Holds the two adjustable bolts that end a rotary table's swing. Datum: table axis, housing top z = 0.

- Housing: M5 threads at x = ±30, y = 13.5. The top is flat at z = 0 for y within ±17 and 0.3 mm lower beyond.
- Bolts: M5 x 30, parallel to y, at x = ±39, z = 4. Their tips stand at y = 10 and move 1.4 mm either way; each has a lock nut on the far side.
- Table and bearing cover: 43 mm across, round the axis.
- Stop arms swing on the −y side. At each end of the swing an arm's round head, 10 mm in radius, stands at x = ±39, y = 0.
- Tooling turns above z = 10.
- Load: 5.6 N along each bolt, after a light blow of 0.00025 J.
- Indoors; 1,500 a year.

The bolts stand 78 mm apart and their threads lie behind the table, while the fixing screws lie in front of them. One bar joins all four points, so both stops keep their places relative to each other. It is milled from 6061-T6 flat bar and anodised.

The bar is 92 mm long and 9 mm high, 1 mm below the tooling. A scallop of 23 mm radius clears the bearing cover by 1.5 mm and still leaves 10.5 mm of bar behind the table.

The M5 heads are 5 mm high and would reach the tooling from the top of the bar. So they sit on two feet, 2 mm thick, and end at z = 7. The feet are rounded at 4 mm radius, which keeps them clear of the arms' heads.

Each adjuster has 13.8 mm of thread, from y = 33.5 to 19.7. Both threads are cut in one set-up, and the back face is flat for the lock nuts.

The model, in OpenSCAD:

```openscad
// Stopper holder.

$fn = 96;

CLEARANCE = 5.5;
BODY_H = 32;
STOP_R = 39;
STOP_Z = 36;
STOP_THREAD = 5;
HOLDER_L = 92;
HOLDER_H = 9;
HOLDER_R = 1;
HOLDER_BACK = 33.5;
HOLDER_FRONT = 19.7;
HOLDER_RIB = 18.2;
HOLDER_SCALLOP_R = 23;
HOLDER_BLEND_R = 5;
HOLDER_STEP_R = 1.2;
FOOT_R = 4;
FOOT_H = 2;
FOOT_ANGLE = 60;
HOLDER_SCREW_SPAN = 60;
HOLDER_SCREW_Y = 13.5;
eps = 0.01;

function polar(radius, angle) = radius * [cos(angle), sin(angle)];

// Points along an arc, from angle a0 to a1.
function arc(centre, radius, a0, a1, n = 24) =
    [for (i = [0:n]) centre + polar(radius, a0 + (a1 - a0) * i / n)];

HOLDER_HOLES = [for (side = [-1, 1]) [side * HOLDER_SCREW_SPAN / 2, HOLDER_SCREW_Y]];

module half_outline() {
    x = HOLDER_HOLES[1][0];
    y = HOLDER_HOLES[1][1];
    toe = [x, y] + polar(FOOT_R, 270 - FOOT_ANGLE);
    heel_x = toe[0] - (HOLDER_FRONT - toe[1]) / tan(FOOT_ANGLE);
    polygon(concat(
        // blend from the foot into the front
        arc([heel_x - HOLDER_BLEND_R * tan(FOOT_ANGLE / 2), HOLDER_FRONT - HOLDER_BLEND_R],
            HOLDER_BLEND_R, 90 - FOOT_ANGLE, 90),
        [[0, HOLDER_FRONT], [0, HOLDER_BACK]],
        // rounded end
        arc([HOLDER_L / 2 - HOLDER_R, HOLDER_BACK - HOLDER_R], HOLDER_R, 90, 0),
        arc([HOLDER_L / 2 - HOLDER_R, HOLDER_FRONT + HOLDER_R], HOLDER_R, 0, -90),
        // step down to the foot
        arc([x + FOOT_R + HOLDER_STEP_R, HOLDER_FRONT - HOLDER_STEP_R], HOLDER_STEP_R, 90, 180),
        // round the screw, to the toe
        arc([x, y], FOOT_R, 0, -90 - FOOT_ANGLE, 60)
    ));
}

// The table axis is at the origin. Without feet: the outline above them.
module holder_outline(feet = true) {
    difference() {
        union() {
            half_outline();
            mirror([1, 0]) half_outline();
        }
        circle(HOLDER_SCALLOP_R, $fn = 192);
        if (!feet)
            translate([-HOLDER_L, 0]) square([2 * HOLDER_L, HOLDER_RIB]);
    }
}

difference() {
    union() {
        linear_extrude(FOOT_H) holder_outline();
        linear_extrude(HOLDER_H) holder_outline(feet = false);
    }
    for (p = HOLDER_HOLES)
        translate([p[0], p[1], -eps])
            cylinder(d = CLEARANCE, h = HOLDER_H + 2 * eps);
    for (side = [-1, 1])
        translate([side * STOP_R, HOLDER_BACK + eps, STOP_Z - BODY_H])
            rotate([90, 0, 0])
                cylinder(d = STOP_THREAD, h = HOLDER_BACK - HOLDER_FRONT + 2 * eps);
}
```
